- Stands in a shallow disinfectant bath, holds an inlet nozzle above a float's lever, and drains the bath.
- Datum: top of the bath's floor, on the stand's axis.
- Floor: PVC, 2.5 thick, with a Ø20.3 hole that has a flat 8.65 from the axis toward +x. The flat must aim the lever.
- Lever: Ø10, along x, turning on a Ø3 pin at x = −14, z = 34. It runs from x = −19 out past the stand toward +x, and dips 7.3° that way.
- Nozzle piece: Ø40 flange on the stand's top at z = 41.5, M3 screws at (0, ±16). Its tip hangs 2 below the flange, on the axis.
- Flow: up to 10 ml/s out into the bath.
- Drain: hose of 8 bore, pushed on below a tray whose 18 mm hole lies at z = −46, and held by an ear clamp. A valved coupling at the hose's far end keeps the drain shut in use.
- Loads: 1.4 N from the lever, 4 N down on the nozzle. 300 a year.

The bath's depth depends on the height between pivot and nozzle. Both are therefore held by this one piece, and nothing needs adjusting. It is turned from PVC rod, which stands the disinfectant and can be cemented to the PVC floor.

The top is a Ø40 cup with a 24 mm bore. A slot 10.6 mm wide runs right across it, down to 2 mm above the floor, and lets the lever swing and the liquid out. The 8 mm wall has room for M3 threads 9 mm deep. The pin's hole is 2.95 mm, so the pin is held by a press fit.

Below, a Ø20 pilot with one flat fits the floor's hole and sets the lever's direction. A Ø14 tail passes the tray and ends in a 16 mm barb for the hose, at z = −66.5. A 6 mm bore from the cup's floor to the barb's end is the drain; it leaves 2 mm of liquid in the bath.

CAD program (build123d, mm):

```python
"""Valve stand. It carries the nipple, and the float's lever turns in it. Its tail passes through the bath's floor and is the drain."""

from build123d import *

SHEET_T = 2
PITCH = {3: 0.5, 4: 0.7, 5: 0.8, 6: 1, 8: 1.25}  # ISO metric coarse
FRAME_Z = 575
BASIN_T = 2.5
BASIN_DEPTH = 93
BASIN_Z = FRAME_Z + SHEET_T + BASIN_T  # top of its flange
BATH_Z = BASIN_Z - BASIN_DEPTH
TAIL_END = 420 - BATH_Z  # the drain ends under the tray
HOSE_BORE = 8
BARB_L = 16
BATH_DEPTH = 34  # the float lies level and shuts the nozzle
LEVER_D = 10
LEVER_REACH = 14
FLOAT_PAD_TOP = 5.5
PIN_D = 3
NIPPLE_SCREWS = [(0, -16), (0, 16)]
NOZZLE_L = 2
STAND_D, STAND_BORE, STAND_FLOOR, STAND_SLOT, STAND_THREAD = 40, 24, 2, LEVER_D + 0.6, 9
STAND_PILOT, STAND_FLAT, DRAIN_D, DRAIN_BORE = 20, 8.5, 14, 6  # the pilot's flat aims the float
STAND_H = BATH_DEPTH + FLOAT_PAD_TOP + NOZZLE_L
REAR = (0, 1, 0)
STANDING, HANGING = (Align.CENTER, Align.CENTER, Align.MIN), (Align.CENTER, Align.CENTER, Align.MAX)


def half_section(*points):
    """Half of a round piece, as (radius, z); a third number rounds that corner."""
    with BuildSketch(Plane.XZ) as section:
        Polygon(*[p[:2] for p in points], align=None)
        for r, z, corner in (p for p in points if len(p) == 3):
            fillet(section.vertices().sort_by_distance((r, z, 0))[0], corner)
    return section.sketch


def tapped_hole(d, depth):
    """A blind thread along -z, drilled three pitches deeper."""
    with BuildPart() as hole:
        Cylinder(d / 2, depth, align=HANGING)
        Cylinder((d - PITCH[d]) / 2, depth + 3 * PITCH[d], align=HANGING)
    return hole.part


def facing(at, way):
    return Plane(at, z_dir=way).location


def stand_pilot(play):
    with BuildSketch() as pilot:
        Circle(STAND_PILOT / 2 + play)
        with Locations((STAND_FLAT + play, 0)):
            Rectangle(STAND_PILOT, STAND_PILOT, align=(Align.MIN, Align.CENTER), mode=Mode.SUBTRACT)
    return pilot.sketch


r, bore, tail, barb, root = STAND_D / 2, STAND_BORE / 2, DRAIN_D / 2, HOSE_BORE / 2, TAIL_END + BARB_L
with BuildPart() as stand:
    revolve(half_section((0, TAIL_END), (barb - 0.2, TAIL_END), (barb + 0.4, TAIL_END + 4), (barb + 0.4, root), (tail, root + 2), (tail, 0), (r, 0), (r, STAND_H),
                         (bore, STAND_H), (bore, STAND_FLOOR), (0, STAND_FLOOR)), Axis.Z)
    extrude(stand_pilot(0), -BASIN_T)
    Hole(DRAIN_BORE / 2)
    with Locations((0, 0, STAND_FLOOR)):  # for the lever and the liquid
        Box(2 * STAND_D, STAND_SLOT, STAND_H, align=STANDING, mode=Mode.SUBTRACT)
    with Locations(facing((-LEVER_REACH, 0, BATH_DEPTH), REAR)):
        Hole(PIN_D / 2 - 0.025)
    with Locations(*[(x, y, STAND_H) for x, y in NIPPLE_SCREWS]):
        add(tapped_hole(3, STAND_THREAD), mode=Mode.SUBTRACT)

result = stand.part
```
